This plate joins a leg prosthesis to its socket, which stands 36 mm further forward. Measure from the centre of the leg's top face, with x forward.

Below, under a 3 mm spacer, is a 52 mm square flange with countersunk M6 clearance holes on a 36 mm square round the datum. Above is the socket's flat floor. M6 threads lie inside the socket, on a second 36 mm square centred at x = 36. All screws must enter from below, and apart from those in the socket's threads nothing may stand above the plate's top face.

At each step the ground pushes up with 1,500 N along a line at x = 138. The plate meets sweat and rain. Keep it under 12 mm thick, since height is scarce. We need 4,000 a year.

The two hole squares overlap by one row, so three rows at x = 54, 18 and -18 serve both. The middle screws pass through plain 6.6 mm holes and clamp leg, plate and socket together. The front pair's heads sink into 13.5 mm countersinks underneath. Behind, no socket thread lies above, so the plate itself is tapped M6.

The middle row is the weakest section. If the plate carried the load there alone, the moment would be 1,500 × (138 - 18) mm = 180 N m. Over a net width of 52 - 2 × 6.6 = 38.8 mm and a thickness of 9 mm, that is 344 MPa. 7075-T6 yields near 500; 6061-T6, near 275, would fail.

But the load returns at each step, and so reckoned a plate of 7075-T6 wouldn't last. The stress swings by ±172 MPa about a mean of 172, and at the holes' edges by about 1.9 times as much, ±327. On that mean 7075-T6 endures only some ±110; it would have to be about 14 mm thick, which is over the limit. Bare, it would also pit in sweat. So the plate is of titanium Ti-6Al-4V, at the same 9 mm: that endures some ±400, or 1.2 times the swing at the holes' edges, and needs no coating. It weighs 171 g, 62 more than in aluminium.

Wet with sweat, titanium eats away bare aluminium that touches it. The spacer below is anodised. The four ferrules that stand on the plate, round the screws in the socket's floor, are bare aluminium; their designer is asked to have them anodised too.

The outline is 88 × 52 mm with 8 mm corners, centred on the holes at each end. It is milled from both sides, because the countersinks face down, and its edges are chamfered by 0.5 mm.

The part in OpenSCAD (millimetres):

```openscad
// Offset plate, of titanium Ti-6Al-4V. Sets the socket one hole pitch ahead of the knee: the middle screws serve both four-hole faces.
// Here x runs to the rear, against the brief's, and z runs up from the plate's underside.

$fn = 96;

SIDES = [-1, 1];
SOCKET_X = -36;
FOUR_HOLE = 36;
PLATE_W = 52;
PLATE_T = 9;
SINK_D = 13.5;
PLATE_R = (PLATE_W - FOUR_HOLE) / 2;
CHAMFER = 0.5;
SCREW_D = 6.6;
eps = 0.01;

module rounded_plate(inset, height) {
    linear_extrude(height)
        translate([SOCKET_X / 2, 0])
            offset(r = PLATE_R - inset)
                square([PLATE_W - SOCKET_X - 2 * PLATE_R, PLATE_W - 2 * PLATE_R], center = true);
}

module chamfered_plate() {
    hull() {
        rounded_plate(CHAMFER, PLATE_T);
        translate([0, 0, CHAMFER])
            rounded_plate(0, PLATE_T - 2 * CHAMFER);
    }
}

module hole(d) {
    translate([0, 0, -eps])
        cylinder(d = d, h = PLATE_T + 2 * eps);
}

// 90 degree countersink, open at the underside
module countersunk_hole(d, sink_d) {
    hole(d);
    translate([0, 0, -eps])
        cylinder(r1 = sink_d / 2 + eps, r2 = d / 2, h = (sink_d - d) / 2 + eps);
}

difference() {
    chamfered_plate();
    for (b = SIDES) {
        translate([FOUR_HOLE / 2, b * FOUR_HOLE / 2, 0])
            hole(6);
        translate([-FOUR_HOLE / 2, b * FOUR_HOLE / 2, 0])
            hole(SCREW_D);
        translate([SOCKET_X - FOUR_HOLE / 2, b * FOUR_HOLE / 2, 0])
            countersunk_hole(SCREW_D, SINK_D);
    }
}
```
